A chiller's air-cooled condenser, about 1.3 kg, needs a lower end that holds its tubes in place and fastens it into a sheet-metal duct. The datum lies midway between the duct's side walls, in line with the centre tube row, at the fins' lower face. The fins are 159 mm wide and 65 mm deep, centred on the datum. Eighteen upright tubes, 7.94 mm once expanded, stand in three rows 21.65 mm apart, six to a row at 25 mm pitch; the front and rear rows run from x = -56.25 to 68.75 mm, the centre row from -68.75 to 56.25 mm. The U-bends hang 19 mm below the fins; the cabinet floor lies 22.1 mm below the fins. The duct's side walls are 160 mm apart inside, with 4.1 mm rivet holes 11 mm down, 11.5 mm before and 33.5 mm behind the datum. Its rear wall is 45.3 mm behind. In front, where users brush the fins, there is 39 mm of room. Yearly need: 1,000.

The tubes are expanded into this plate, so each hole must offer more than a thin edge. I use 1.2 mm DC01 sheet, punched and bent, and draw a 2 mm collar downward round each 7.9 mm hole. The tube then bears on 2.5 mm of length, down to where its bend begins, instead of 1.2 mm, and no sharp edge cuts into the copper.

The plate lies flat against the fins and reaches back to the duct's rear wall, so little air slips past below them. Its sides turn down 18 mm, away from the fins, and take two rivets each.

In front, a 21 mm apron turns down too. It ends 2 mm lower than the U-bends and 1 mm above the floor, so a cleaning brush meets steel and not thin copper. The plate is sprayed black after the condenser has been brazed, since paint in the collars would narrow them before the tubes slide in. Brazing heat does not reach the plate: the joints are at the tubes' upper ends, some 250 mm away.

The part in CadQuery (millimetres):

```python
"""Lower end plate. The brief's datum lies at (0, FIN_Y, FIN_Z); y runs to the rear and z up."""

import math
import cadquery as cq

SIDES = (-1, 1)
T = 1.21
PANEL_W = 160
RIVET_HOLE = 4.1
FIN_D = 65
FIN_Y = 54.5
FIN_Z = 39
FIN_HOLE = 7.9
PLATE_COLLAR = 2  # drawn out of the end plates round each tube
TUBE_PITCH = 25
TUBES = [((k - 2.25) * TUBE_PITCH * (-1) ** row, FIN_Y + (1 - row) * TUBE_PITCH * math.sin(math.radians(60))) for row in range(3) for k in range(6)]
FAN_Y = 101
X, Y, Z = cq.Vector(1, 0, 0), cq.Vector(0, 1, 0), cq.Vector(0, 0, 1)
PLATE_RIVETS = [(y, FIN_Z - 11) for y in (43, 88)]


def flange(corner, out, up, width, height, t=T):
    """A square bend and its leg. The sheet runs along `out` to `corner`, the middle of the outside edge, and turns to `up`."""
    outer = 2 * t
    inner = outer - t
    c = math.sqrt(0.5)
    return (
        cq.Workplane(cq.Plane(origin=corner, xDir=out, normal=out.cross(up)))
        .moveTo(-outer, 0)
        .threePointArc((-outer + outer * c, outer - outer * c), (0, outer))
        .lineTo(0, height)
        .lineTo(-t, height)
        .lineTo(-t, outer)
        .threePointArc((-outer + inner * c, outer - inner * c), (-outer, t))
        .close()
        .extrude(width / 2, both=True)
    )


# A tube sheet that lies against the fins; its sides turn away from them
front, rear = FIN_Y - FIN_D / 2, FAN_Y - T
middle = (front + rear) / 2
sheet = (
    cq.Workplane("XY", origin=(0, middle, FIN_Z))
    .rect(PANEL_W - 4 * T, rear - front)
    .extrude(-T)
)
for s in SIDES:
    sheet = sheet.union(flange((s * PANEL_W / 2, middle, FIN_Z), X * s, -Z, rear - front - 4, 18))

tubes = cq.Workplane("XY", origin=(0, 0, FIN_Z)).pushPoints(TUBES)
sheet = sheet.union(tubes.circle((FIN_HOLE + T) / 2).extrude(-(T + PLATE_COLLAR)))
sheet = sheet.cut(tubes.circle(FIN_HOLE / 2).extrude(-(T + PLATE_COLLAR)))

rivets = cq.Workplane("YZ").pushPoints(PLATE_RIVETS).circle(RIVET_HOLE / 2).extrude(PANEL_W, both=True)
sheet = sheet.cut(rivets)

sheet = sheet.union(flange((0, front - 2 * T, FIN_Z), -Y, -Z, PANEL_W - 6, 21))  # apron before the hairpins

result = sheet
```
